Design one side of a hollow radiator panel. Two sides, joined face to face, hold transformer oil that sinks by its own weight while air cools the outside. One shape must serve both sides.

Datum: the lower header's axis, on the panel's centre line. The headers are 88.9 mm pipes, level, at heights 0 and 1,600; the panel ends on their axes. Each has two ports per panel, 12 mm wide and 20 long, 45° either side of the crown that faces the panel, with 1 mm of placing error.

Bracing rods of 8 mm cross both edges, 260 mm from the centre line, at heights 240, 860 and 1,515.

Panels stand 45 mm apart, and a 16 mm welding nozzle must pass between them at the headers. Test pressure is 200 kPa, and the oil reaches 105 °C. We need 80,000 a year; our strip dies end at 1,250 mm.

At 80,000 a year this is a pressing in cold-rolled steel DC01, 1.2 thick. It is too long for a strip die, so single blanks are formed in two strokes and trimmed. The pattern is the same left and right, so one shape makes both sides.

The ducts stand 4.5 high, 9 in the finished panel. Twelve grooves drop back to the joint plane for spot welds. They are at most 43 apart; with a spot every 25, each one along the ducts holds 43 × 25 × 0.2 = 215 N at test. Their floors keep 9 flat. Ten shallower flutes do not touch. Four grooves turn toward the header at each end to spread the oil.

Round each notch the sheet rises to 8, giving a mouth 16 wide with 2 beside each port. Neighbouring mouths stay 26.6 apart for the nozzle.

Walls lean 35° from the pressing direction and bend round 2 mm inside radii, to ease forming. Flat rims, 15.3 wide at the sides, take the seam weld, and half-round notches locate the rods.

CAD program (build123d, mm):

```python
"""Half shell. The origin is the panel's middle, 800 above the lower header's axis; Y points up, Z from the joint plane to the air side."""

from math import cos, radians, sin, tan
from build123d import *

panel_w, panel_h, panel_corner = 520, 1600, 15
sheet = 1.2
bulge = 4.5  # half the depth of an oil duct
wall_slope, form_r = 35, 2
side_rim, end_rim, bulge_corner = 17, 25, 10
groove_pitch, flute_w, flute_depth = 21.5, 12, 2.5
groove_land = 12.5  # wider than a flute: 9 stay flat between its fillets, for spot welds of 5.5
welded_grooves = (0, 1, 3, 5, 7, 9)  # counted from the middle
groove_ends = [110, 110, 110, 102, 102, 102, 102, 82, 64, 54, 42]  # from the panel's end, middle groove first
fan_ribs = {3: (55, 35), 7: (100, 20)}  # grooves that turn toward the header: length, angle
rib_bend = 12
flutes = [i for i in range(len(groove_ends)) if i not in welded_grooves]
groove_w = groove_land + 2 * bulge * tan(radians(wall_slope))
mouth_bulge, mouth_r, mouth_foot, mouth_corner = 8, 53, 23.5, 5  # a raised ring round each notch, which gapes over the header's ports
gutter_w, gutter_rim = 100, side_rim  # the panel's floor and ceiling run out into the mouth at 45 degrees
form_margin = 60  # of the press tools, round and under the sheet
pipe_d = 88.9
notch_d = 90  # takes the pipe at the top of its tolerance of 1%
rod_d = 8
rod_heights = [240, 860, 1515]
rod_seats = [(side * panel_w / 2, h - panel_h / 2) for side in (1, -1) for h in rod_heights]
seat_d = rod_d + 0.2  # half-round notches that locate the rods on the rims


def groove_outlines(which, width):
    """The outlines of those grooves, on both sides of the middle."""
    with BuildSketch() as grooves:
        for i in which:
            x, y = (i + 0.5) * groove_pitch, panel_h / 2 - groove_ends[i]
            if i in fan_ribs:
                length, angle = fan_ribs[i]
                tip_x, tip_y = x - length * cos(radians(angle)), y + length * sin(radians(angle))
                with BuildLine():
                    FilletPolyline((tip_x, -tip_y), (x, -y), (x, y), (tip_x, tip_y), radius=rib_bend)
                    offset(amount=width / 2)
                make_face()
            else:
                with Locations((x, 0)):
                    SlotCenterToCenter(2 * y, width, rotation=90)
        mirror(about=Plane.YZ)
    return grooves.sketch


def shell_form(skin):
    """A block whose top is the half shell's oil side (skin = 0) or its air side (skin = sheet)."""
    shift = skin * tan(radians(90 - wall_slope) / 2)
    crest_r, root_r, gutter_h = form_r + skin, form_r + sheet - skin, end_rim - gutter_rim
    with BuildPart() as form:
        with BuildSketch(Plane.XY.offset(skin)) as field:
            with Locations((0, panel_h / 2 - end_rim)):
                Trapezoid(gutter_w + 2 * gutter_h, gutter_h, 45, align=(Align.CENTER, Align.MIN))
            mirror(about=Plane.XZ)
            Rectangle(panel_w - 2 * side_rim, panel_h - 2 * end_rim)
            fillet(field.vertices(), bulge_corner)
            offset(amount=shift)
        extrude(amount=bulge, taper=wall_slope)
        for which, width, depth in ((welded_grooves, groove_w, bulge), (flutes, flute_w, flute_depth)):
            with BuildSketch(Plane.XY.offset(skin + bulge)):
                add(groove_outlines(which, width - 2 * shift))
            extrude(amount=-depth, taper=wall_slope, mode=Mode.SUBTRACT)
        with BuildSketch(Plane.XY.offset(skin)):
            Rectangle(panel_w + 2 * form_margin, panel_h + 2 * form_margin)
        extrude(amount=-form_margin - skin)
        levels = form.faces().filter_by(Plane.XY).group_by(Axis.Z)
        fillet(levels[-1].edges(), crest_r)
        levels = form.faces().filter_by(Plane.XY).group_by(Axis.Z)
        roots = levels[1].edges().filter_by(lambda e: abs(e.center().X) < panel_w / 2 and abs(e.center().Y) < panel_h / 2)
        fillet(roots + levels[2].edges(), root_r)
        with BuildSketch(Plane.XY.offset(skin + bulge)) as mouths:
            with GridLocations(0, panel_h, 1, 2):
                Circle(mouth_r + shift)
            Rectangle(panel_w, panel_h - 2 * (mouth_foot - shift), mode=Mode.INTERSECT)
            fillet(mouths.vertices(), mouth_corner + shift)
        extrude(amount=mouth_bulge - bulge, taper=wall_slope)
        fillet(form.edges(Select.LAST).group_by(Axis.Z)[0].sort_by_distance((panel_w, -panel_h)), root_r)
        fillet(form.edges().group_by(Axis.Z)[-1], crest_r)
    return form.part


air_side, oil_side = shell_form(sheet), shell_form(0)
with BuildPart() as shell:
    add(air_side)
    add(oil_side, mode=Mode.SUBTRACT)
    with BuildSketch():
        RectangleRounded(panel_w, panel_h, panel_corner)
        with GridLocations(0, panel_h + notch_d - pipe_d, 1, 2):
            Circle(notch_d / 2, mode=Mode.SUBTRACT)
        with Locations(rod_seats):
            Circle(seat_d / 2, mode=Mode.SUBTRACT)
    extrude(amount=2 * mouth_bulge, both=True, mode=Mode.INTERSECT)

result = shell.part
```
